- Joins a gate cutter's knives to its air cylinder. 300 a year.
- Millimetres: x runs back from the jaw's tip, h up from the cylinder axis.
- Blade: 7.94 thick, h −7.97 to 3.57; slides 12 in plastic dust.
- Jaw: 8.03 thick, h 5.62 to 15.5, ends at x 92; from x 59.5 forward its underside drops, to h 3.8 at x 55.5. Two 4 mm pins, x 61.5 and 83.5, h 10, pull forward with 735 N.
- Cover: x 55 to 91.8, h −18.5 to 25; M4 at x 62.5 and 84.5, h 19.25 and −12.75.
- Spanner access: x 92 to 129.
- Bush: 14 × 8, from x 129. Sleeve: 18.04 diameter, from x 137. Spring: 22.5 diameter, from x 140.
- Barrel: 37 square, 33 bore, from x 138; M5 on a 28.5 square.
- Bumper: 31 × 25 × 3, from x 143.
- Bracket: M5 at x 99.5 and 121.5; 3 mm dowels at x 95.5 and 125.5, 5.5 either side of centre.

Blade, rod and barrel must share an axis, so one piece carries them all. It is milled from C45, which lets the blade's slot be hardened in place and ground.

The head is 37 mm long. It has a slot for each knife, parted by a 2 mm rib, so that the clamped jaw cannot pinch the blade. Rounded reliefs along the slot walls give the grinding wheel run-out and hold grease. Behind the slots, 5 mm of steel holds the jaw pins.

A 37 × 30.5 mm window leaves the nuts open to a spanner. The rails beside it are 6.5 mm high and 18 mm thick. At the bracket's M5 holes they carry 735/(2 × 13 × 6.5) = 4.3 MPa in mean tension.

The 5 mm flange has a 32.94 mm spigot for the barrel. A 25.6 mm collar on its end stretches the bumper and holds it. Stepped bores inside seat bush, sleeve and spring, and a 2 mm hole vents the spring's room.

The part in build123d (millimetres):

```python
"""Frame. Guide head, window and cylinder flange in one piece. The cylinder's axis is x; the cover's side is +z."""

from build123d import *

STROKE = 12
M4 = 4
M5 = 5
CLEARANCE = {M4: 4.5, M5: 5.5}
LEAD_IN = 0.5
EDGE_BREAK = 0.3
SHANK_T = 8
JAW_L = 92
JAW_TOP = 15.5
BLADE_BOTTOM = -8
BODY, BODY_CHAMFER = 37, 2
TIE_PITCH = 28.5
TIE_POINTS = [(u * TIE_PITCH / 2, v * TIE_PITCH / 2) for u, v in ((1, 1), (-1, 1), (-1, -1), (1, -1))]
FLANGE_X = 133
FLANGE_T = 5
BARREL_L = 41.5
FRONT_BARREL_X = FLANGE_X + FLANGE_T
DIVIDER_X = FRONT_BARREL_X + BARREL_L
HEAD_X, HEAD_END_X, HEAD_H, HEAD_CHAMFER = 55, JAW_L, 43.5, 3
HEAD_BOTTOM = -BODY / 2
HEAD_TOP = HEAD_BOTTOM + HEAD_H
FRAME_T = 18
SLOPE_X = 131
GUIDE_TOP, RIB_X, RIB_W, JAW_PLAY = 3.6, 60, 2, 0.04  # a rib parts the blade's slot from the jaw's, so that the jaw cannot pinch the blade
BLADE_SLOT, JAW_SLOT = (BLADE_BOTTOM, GUIDE_TOP), (GUIDE_TOP + RIB_W, JAW_TOP + JAW_PLAY / 2)
RELIEF_W, RELIEF_DEPTH, RELIEF_R = 3.1, 0.6, 0.5  # grinding reliefs in the slots, which also hold grease
RAIL_H, WINDOW_END_X, WINDOW_R = 6.5, 129, 3.5
HOLE_PITCH, SCREW_ROWS = 22, 32
HEAD_MID = ((HEAD_X + HEAD_END_X) / 2, HEAD_BOTTOM + HEAD_H / 2)
SCREW_POINTS = [(HEAD_MID[0] + u * HOLE_PITCH / 2, HEAD_MID[1] + v * SCREW_ROWS / 2) for u, v in ((-1, 1), (1, 1), (1, -1), (-1, -1))]
PIN_X = 61.5
PIN_H = 10
PIN_POINTS = [(PIN_X, PIN_H), (PIN_X + HOLE_PITCH, PIN_H)]
PIN_SEAT = 3.98
MOUNT_X = (HEAD_END_X + WINDOW_END_X) / 2
MOUNT_XS = [MOUNT_X + u * HOLE_PITCH / 2 for u in (-1, 1)]  # M5 for the bracket, in both rails
DOWEL_D, DOWEL_PITCH, DOWEL_ROWS = 3, 30, 11  # reamed holes for the bracket's dowels, in both rails
DOWEL_POINTS = [(MOUNT_X + u * DOWEL_PITCH / 2, u * DOWEL_ROWS / 2) for u in (-1, 1)]
BORE = 33
SPIGOT_D = BORE - 0.06
SEAL_SPIGOT_L = 5
PISTON_L = 15
FRONT_ROOM = 1.5
FRONT_PISTON_X = DIVIDER_X - SEAL_SPIGOT_L - FRONT_ROOM - PISTON_L
FRAME_VENT_D = 2
FRAME_VENT_R = 12
BUSH_D, BUSH_L = 14, 8
SLEEVE_D = 18
SLEEVE_SEAT_L = 3
SLEEVE_X = WINDOW_END_X + BUSH_L
BUMPER_BORE = 25
BUMPER_T = 3
BUMPER_X = FRONT_PISTON_X - STROKE - BUMPER_T
COLLAR_D, COLLAR_L = BUMPER_BORE + 0.6, 1  # the bumper is stretched over it
COLLAR_END_X = BUMPER_X + COLLAR_L
SPRING_X, SPRING_SEAT_D = SLEEVE_X + SLEEVE_SEAT_L, 23.5
HEAD_NOSE = [(HEAD_X + HEAD_CHAMFER, HEAD_BOTTOM), (HEAD_X, HEAD_BOTTOM + HEAD_CHAMFER), (HEAD_X, HEAD_TOP - HEAD_CHAMFER), (HEAD_X + HEAD_CHAMFER, HEAD_TOP)]
FRAME_OUTLINE = [*HEAD_NOSE, (SLOPE_X, HEAD_TOP), (FRONT_BARREL_X, BODY / 2), (FRONT_BARREL_X, HEAD_BOTTOM)]
WINDOW_MID, WINDOW_SIZE = ((HEAD_END_X + WINDOW_END_X) / 2, HEAD_MID[1]), (WINDOW_END_X - HEAD_END_X, HEAD_H - 2 * RAIL_H)


def outline(points, plane=Plane.XY):
    """A face through the points, facing along the plane's normal whichever way they run."""
    area = sum(a[0] * b[1] - a[1] * b[0] for a, b in zip(points, points[1:] + points[:1]))
    with BuildSketch(plane) as sketch:
        Polygon(*(points if area > 0 else points[::-1]), align=None)
    return sketch.sketch


def body_section(plane=Plane.XY):
    """The square with cut corners that flange, barrels, divider and cap share."""
    with BuildSketch(plane) as sketch:
        Rectangle(BODY, BODY)
        chamfer(sketch.vertices(), BODY_CHAMFER)
    return sketch.sketch


def slot_section(low, high):
    """A knife's slot across the frame, with a lead-in at the cover's seat and a rounded relief along each wall."""
    seat, floor, root = SHANK_T / 2, -SHANK_T / 2, -SHANK_T / 2 - RELIEF_DEPTH
    lower, upper = ([(wall - way * EDGE_BREAK, seat), (wall, seat - EDGE_BREAK), (wall, root), (wall + way * RELIEF_W, root), (wall + way * RELIEF_W, floor)]
                    for wall, way in ((low, 1), (high, -1)))
    with BuildSketch() as sketch:
        add(outline(lower + upper[::-1]))
        fillet(sketch.vertices().group_by(Axis.Y)[0], RELIEF_R)
    return Plane.YZ * sketch.sketch


with BuildPart() as frame:
    extrude(outline(FRAME_OUTLINE), FRAME_T / 2, both=True)
    with BuildSketch():
        with Locations(WINDOW_MID):
            RectangleRounded(*WINDOW_SIZE, WINDOW_R)
    extrude(amount=FRAME_T, both=True, mode=Mode.SUBTRACT)
    extrude(body_section(Plane.YZ.offset(FLANGE_X)), FLANGE_T)
    # seat for the cover and a slot for each knife
    with Locations((HEAD_END_X, HEAD_MID[1], SHANK_T / 2)):
        Box(JAW_L, 2 * HEAD_H, FRAME_T, align=(Align.MAX, Align.CENTER, Align.MIN), mode=Mode.SUBTRACT)
    with Locations((*WINDOW_MID, SHANK_T / 2)):
        Box(JAW_L, WINDOW_SIZE[1], FRAME_T, align=(Align.MAX, Align.CENTER, Align.MIN), mode=Mode.SUBTRACT)
    for slot in (BLADE_SLOT, JAW_SLOT):
        extrude(slot_section(*slot), WINDOW_MID[0], mode=Mode.SUBTRACT)
    with Locations((RIB_X, GUIDE_TOP - RELIEF_R, -SHANK_T / 2 - RELIEF_DEPTH)):
        Box(RIB_X, RIB_W + 2 * RELIEF_R, FRAME_T, align=(Align.MAX, Align.MIN, Align.MIN), mode=Mode.SUBTRACT)
    with Locations(*SCREW_POINTS):
        Hole(M4 / 2)
    with Locations(*PIN_POINTS):
        Hole(PIN_SEAT / 2)
    with BuildSketch(Plane.XZ):
        with Locations(*[(x, 0) for x in MOUNT_XS]):
            Circle(M5 / 2)
        with Locations(*DOWEL_POINTS):
            Circle(DOWEL_D / 2)
    extrude(amount=HEAD_H, both=True, mode=Mode.SUBTRACT)
    # spigot for the barrel, collar for the bumper, and seats for the bush, the stop sleeve and the spring
    r, collar = SPIGOT_D / 2, COLLAR_D / 2
    spigot = [(FRONT_BARREL_X, 0), (FRONT_BARREL_X, r), (BUMPER_X - LEAD_IN, r), (BUMPER_X, r - LEAD_IN), (BUMPER_X, collar),
              (COLLAR_END_X - EDGE_BREAK, collar), (COLLAR_END_X, collar - EDGE_BREAK), (COLLAR_END_X, 0)]
    revolve(outline(spigot), Axis.X)
    seats = [(WINDOW_END_X, 0), (WINDOW_END_X, BUSH_D / 2), (SLEEVE_X - EDGE_BREAK, BUSH_D / 2), (SLEEVE_X, BUSH_D / 2 + EDGE_BREAK), (SLEEVE_X, SLEEVE_D / 2),
             (SPRING_X - EDGE_BREAK, SLEEVE_D / 2), (SPRING_X, SLEEVE_D / 2 + EDGE_BREAK), (SPRING_X, SPRING_SEAT_D / 2), (COLLAR_END_X, SPRING_SEAT_D / 2), (COLLAR_END_X, 0)]
    revolve(outline(seats), Axis.X, mode=Mode.SUBTRACT)
    with BuildSketch(Plane.YZ.offset(FLANGE_X)):
        with Locations(*TIE_POINTS):
            Circle(CLEARANCE[M5] / 2)
        with Locations((0, -FRAME_VENT_R)):
            Circle(FRAME_VENT_D / 2)  # vent of the spring's room
    extrude(amount=COLLAR_END_X - FLANGE_X, mode=Mode.SUBTRACT)

result = frame.part
```
